A foot shell turns on a pedal axle through this piece, which is welded to the shell's steel side plate. Distances run outward from the crank's outer face. Two bearings of 25 × 42 × 9 mm occupy 5 to 14 mm and 18 to 27 mm. The side plate lies from 17 to 22 mm, with a hole of 50.3 mm. On the plate's crank side the calf guide's stem swings between 8 and 16 mm, and at its forward stop comes within 27.3 mm of the pedal's axis. A snap-on cap of 47.4 mm inside diameter closes the outer end; its barbs catch at 26 mm and reach in to 45.8 mm. The crank sweeps past at 0 mm, and the foot begins at 33 mm. At worst, a foot pushes with 430 N at 87 mm, which puts 2.6 kN on the outer bearing. The machine has two, so 4,000 are made a year.

Welding pulls a thin ring out of round, so the bearing seat can't be finished first. The hub is turned from thick S235 tube, which welds easily, and bored after the shell is welded.

Both bearings slide into one straight 42 mm seat from the crank's side. A 2 mm lip stops them at the foot's end, and a circlip in a 44.5 mm groove closes the other. One bore in one set-up keeps them in line, which matters with only 13 mm between their middles.

Outside, the hub steps from 52 to 50 mm. That shoulder squares it on the side plate and sets its depth, and the 50 mm part stands 1 mm through. The weld lies on the crank's side. A 3 mm fillet all round would reach 28 mm from the axis at the stem's face, 0.7 mm into the stem's way, so the weld is left out over 60° toward the heel, centred 20° above the sole's direction. The rest carries the foot's 430 N × 70 mm = 30 N m at about 11 N/mm². The outer end is 47 mm across with a shallow groove for the cap's barbs, leaving 1.8 mm of wall. The hub is 27.5 mm long and clears the crank by 1.5 mm.

CAD program (build123d, mm):

```python
"""Pedal hub. Z points from the foot to the crank, on whose side it is welded. Its origin is the machine's middle; the crank's outer face lies at Z = -56."""

import math
from build123d import *

HOUSING_LIP = 2
HOUSING_STEP = 2
B6905 = (25, 42, 9)
SHELL_W = 73
SIDE_T = 5
PEDAL_HUB_D, PEDAL_HUB_W, PEDAL_BEARINGS_W = 52, (57.5, 85), (61, 74)
AXLE_CAP_SEAT = 47
AXLE_CAP_GROOVE = (45.6, 80, 82)
TRAY_W = SHELL_W + SIDE_T
H7 = 0.01


def section(outside, inside=()):
    """The half section of a round piece, from its outer and inner (diameter, z), both with z rising."""
    inside = inside or [(0, outside[0][1]), (0, outside[-1][1])]
    return Face(Wire.make_polygon([(d / 2, 0, z) for d, z in [*outside, *inside[::-1]]]))


def stepped(start, *steps, edge=0.5):
    """(diameter, z) along a row of (diameter, end), with each standing edge chamfered; edge < 0 for a bore."""
    points, z = [], start
    for k, (d, end) in enumerate(steps):
        before, after = (0 <= i < len(steps) and (steps[i][0] - d) * edge > -2 * edge * edge for i in (k - 1, k + 1))
        points += [(d, z)] if before else [(d - 2 * edge, z), (d, z + abs(edge))]
        points += [(d, end)] if after else [(d, end - abs(edge)), (d - 2 * edge, end)]
        z = end
    return points


def rod(d, start, end, at=(0, 0), draft=0):
    """A cylinder along Z, d across at its start; with draft it widens toward its end."""
    plane, long = Plane((*at, start), z_dir=(0, 0, math.copysign(1, end - start))), abs(end - start)
    if draft:
        return Solid.make_cone(d / 2, d / 2 + long * math.tan(math.radians(draft)), long, plane)
    return Solid.make_cylinder(d / 2, long, plane)


def housing_bore(bearing, ends, last, groove, abutment=4.5):
    """One straight seat, into which both bearings slide, between a lip and a circlip groove (diameter, width). It is bored after welding."""
    (start, end), d, lip, clip = ends, bearing[1] + H7, bearing[1] - abutment, last + bearing[2]
    return [(lip, start), (lip, start + HOUSING_LIP), (d, start + HOUSING_LIP), (d, clip), (groove[0], clip), (groove[0], clip + groove[1]), (d, clip + groove[1]), (d, end - 0.5), (d + 1, end)]


CLIP_42 = (44.5, 1.85)


def relief(d, start, end):
    """What a square groove takes from a shaft."""
    return rod(d + 6, start, end).cut(rod(d, start, end))


PEDAL_HUB = (stepped(-PEDAL_HUB_W[1], (AXLE_CAP_SEAT, -TRAY_W - 1), (PEDAL_HUB_D - HOUSING_STEP, -SHELL_W), (PEDAL_HUB_D, -PEDAL_HUB_W[0]), edge=0.3),
             housing_bore(B6905, (-PEDAL_HUB_W[1], -PEDAL_HUB_W[0]), -PEDAL_BEARINGS_W[0] - B6905[2], CLIP_42))
PEDAL_HUB_GROOVE = AXLE_CAP_GROOVE[0], -AXLE_CAP_GROOVE[2], -AXLE_CAP_GROOVE[1]

with BuildPart() as hub:
    revolve(section(*PEDAL_HUB), Axis.Z)
    add(relief(*PEDAL_HUB_GROOVE), mode=Mode.SUBTRACT)

result = hub.part
```
